A conduit of 28 mm runs inside a robot's cast arm, past a slot about 83 mm wide in the arm's side, and needs a fixed point there that a fitter can reach from outside. This part bridges the slot on the outer face, where two M6 threads lie 112 mm apart across it, and carries in the middle, on its inner side, a bought conduit holder with one M6 insert 11 mm deep. Allow for a 200 N tug on the conduit, for constant swinging and for dust; 200 a year.

Three screws in a line and a light load make this a flat bar. It measures 130 × 18 × 4.76 mm, with one Ø6.6 mm hole in the middle for the holder and two at ±56 mm for the arm.

The middle hole is the weakest section. A 200 N pull over a 112 mm span gives 200 × 112 / 4 = 5,600 N·mm. The section there is (18 − 6.6) × 4.76² / 6 = 43 mm³, so the stress is 130 MPa against 235 MPa of yield. An M6 × 12 screw still reaches 7 mm into the holder's insert through this thickness.

The end holes keep 5.7 mm of steel to the bar's ends. The corners are rounded to 2.5 mm because hands work around them.

Laser cutting gives outline and holes in one pass from S235 sheet, with no bend and no drilling. Paint keeps off rust.

CAD program (CadQuery, mm):

```python
"""Clamp strap."""

import cadquery as cq

CLEAR = {3: 3.4, 4: 4.5, 5: 5.5, 6: 6.6, 8: 9, 10: 11, 12: 13.5, 16: 17.5}
STRAP = (18, 130, 4.76)
STRAP_TAPS = [(0, 112 / 2), (0, -112 / 2)]
size = STRAP
spots = [(0, 0), *STRAP_TAPS]
hole = CLEAR[6]

result = (
    cq.Workplane("XY")
    .box(*size, centered=(True, True, False))
    .edges("|Z")
    .fillet(2.5)
    .faces(">Z")
    .workplane(origin=(0, 0, size[2]))
    .pushPoints(spots)
    .hole(hole)
)
```
